- End plate of a robot's climbing arm. When the arm levers the robot up on a hanging cage, its head carries the weight and this foot braces against the cage.
- Datum: the middle of the arm's lower end, a plugged tube 25.4 mm fore and aft and 50.8 mm across.
- The plug has two M5 threads, 12.7 mm left and right of the middle.
- The foot must catch the cage at least 50 mm ahead of the tube's front face.
- Load: 250 N at its front edge, in any direction (920 N at the head less 670 N of robot).
- Folded for the start, it may reach at most 95 mm ahead of the middle.
- One a year.

A flat plate is enough here. I cut it from 6.35 mm 6061, as wide as the tube, 50.8 mm, so that nothing sticks out sideways to snag on the cage.

It reaches 70 mm ahead of the middle, which is 57.3 mm past the tube's front face and well inside the folded limit. It also runs 28 mm to the rear.

The worst load is 250 N square to the lip, pulling it away from the tube. Across the screw holes that bends the plate by 250 x 0.070 = 17.5 N m, or 65 MPa. The plate then pries about the tube's rear edge and each screw sees 250 x 82.7 / 12.7 / 2 = 810 N, which an M5 thread in the plug carries. The corners are rounded to 6 mm, because the foot slides against the cage before it settles.

CAD program (CadQuery, mm):

```python
"""Climber foot. x points forward and z up the arm, whose lower end rests on the plate's upper face, z = PLATE."""

import cadquery as cq

GRID = 12.7  # hole pitch of all tubes
INCH = 2 * GRID
PLATE = 6.35
HOLE = 5.2

PLUG_ENDS = [(0, GRID), (0, -GRID)]

result = (
    cq.Workplane("XY")
    .center((70 - 28) / 2, 0)
    .rect(70 + 28, 2 * INCH)
    .extrude(PLATE)
    .edges("|Z")
    .fillet(6)
    .cut(cq.Workplane("XY").pushPoints(PLUG_ENDS).circle(HOLE / 2).extrude(PLATE))
)
```
